Three leads leave a drone's hub through each hollow arm: two of 5.5 mm, 9 mm either side of the centre, and one of 4 mm between them. Whenever the arm is folded they are tugged, and their plugs in the hub must not feel it. Design the piece that grips them at the tube's root, in a round seat 48 mm in diameter and 5 mm deep, open toward the hub and closed behind by a lip with a 42 mm opening. The plugs are already on the leads and are too big to thread through. It sees rain and winter cold, and 480 a year are needed.

Gripping leads without cutting into them calls for rubber, and EPDM stands weather and cold. A flat disc is enough, so it is laser-cut from 5 mm sheet, as thick as the seat is deep, and needs no mould.

The disc is 48.8 mm across, 0.8 more than its seat. Pushing it in squeezes it, which holds it in place and closes the rubber round the leads. The holes are 0.2 mm smaller than the leads, 5.3 and 3.8 mm, for the same reason.

Because the plugs can't pass, one 1 mm slit runs from the far hole through the other two and out at the rim. The disc is opened there, slipped over all three leads and pushed home from the hub. The lip behind stops it from following the leads into the tube.

The model, in build123d:

```python
"""Cable bung. Grips an arm's three leads, so that folding doesn't pull on their plugs. Once they are drawn through, it is slipped over them by its slit and pushed in from the hub."""

from build123d import *

bung_d, bung_squeeze, bung_t, lead_y, lead_ds = 48, 0.8, 5, 9, (5.5, 4)

with BuildPart() as bung:
    with BuildSketch():
        Circle((bung_d + bung_squeeze) / 2)
        with GridLocations(2 * lead_y, 0, 2, 1):
            Circle(lead_ds[0] / 2 - 0.1, mode=Mode.SUBTRACT)
        Circle(lead_ds[1] / 2 - 0.1, mode=Mode.SUBTRACT)
        with Locations((-lead_y, 0)):
            Rectangle(bung_d, 1, align=(Align.MIN, Align.CENTER), mode=Mode.SUBTRACT)
    extrude(amount=bung_t)

result = bung.part
```
